- Sixteen of these, in two facing rows of eight, carry a 50 kg grain sack from below.
- Each row swings about a level shaft; the shafts are 340 mm apart. Sizes are from the shaft's axis.
- The finger is held in a 30 mm thick bar whose near face is 95 mm from the axis.
- When shut, it leaves the bar pointing 80° below the horizontal, away from the sack.
- Sacks from 400 mm wide and up to 160 mm thick must fit above the fingers and under a press plate 74 mm below the axis. Facing tips must not touch.
- It enters between 50 mm rollers at 80 mm pitch.
- Load: a lumpy sack may rest on four fingers, 200 N each with the lift's ramp and the press plate's push.
- Dust, damp, rubbing cloth.
- 1,920 a year.

I bend it from 14 mm rod. It has 8 mm to spare on each side in the 30 mm gap between rollers, and 200 N at the tip bends the knee to 200 × 204 / 269 = 152 MPa. Cloth would soon rub paint off, so it is 304 stainless, with both ends chamfered.

The knee lies 260 mm from the shaft, which leaves about 185 mm under the press plate and, inside the bends, 406 mm between the rows at their knees. The rows lean in above, so a 160 mm thick sack must give way by about 10 mm at half its height. The lower leg is 205 mm long, so facing tips stay about 22 mm apart. A 95° bend lets the tips hang 5° below level, and the sack settles toward the middle.

The bend radius is 28 mm, twice the rod's diameter.

A tapped M6 cross hole, 15 mm from the end, takes a screw that draws the rod against the side of its hole in the bar. One bent finger can be changed alone.

The model, in build123d:

```python
"""Finger. The origin is its end in the bar, 95 from the shaft's axis; x runs along the upper leg, away from the shaft, and the sack lies toward -y."""

import math
from functools import cache
from build123d import *

DOWN = (Align.CENTER, Align.CENTER, Align.MAX)


def polar(radius, angle):
    return (radius * math.cos(math.radians(angle)), radius * math.sin(math.radians(angle)))


def facing(origin, way, x=None):
    """A place whose z axis points along way."""
    return Location(Plane(origin, x_dir=x, z_dir=way))


BAR_FROM = 95
BAR_T = 30
FINGER_D = 14
FINGER_KNEE = 260
FINGER_TINE = 205
FINGER_ANGLE = 95
FINGER_BEND = 28
FINGER_CHAMFER = 1.5
FINGER_SCREW = 6


def drilled(d, depth):
    Cylinder(d / 2, depth, align=DOWN, mode=Mode.SUBTRACT)


def bent_rod(d, corners, bend):
    with BuildPart(mode=Mode.PRIVATE) as rod:
        with BuildLine() as path:
            FilletPolyline(*corners, radius=bend)
        with BuildSketch(Plane(corners[0], z_dir=Vector(corners[1]) - Vector(corners[0]))):
            Circle(d / 2)
        sweep(path=path.line)
    return rod.part


@cache
def make_finger():
    knee = Vector(FINGER_KNEE - BAR_FROM, 0, 0)
    with BuildPart() as finger:
        add(bent_rod(FINGER_D, [(0, 0, 0), tuple(knee), tuple(knee + Vector(polar(FINGER_TINE, -FINGER_ANGLE)))], FINGER_BEND))
        chamfer([face.outer_wire().edge() for face in finger.faces().filter_by(GeomType.PLANE)], FINGER_CHAMFER)
        with Locations(facing((BAR_T / 2, -FINGER_D, 0), (0, -1, 0))):
            drilled(FINGER_SCREW, 2 * FINGER_D)  # its screw draws it against the side of its hole
    return finger.part


result = make_finger()
```
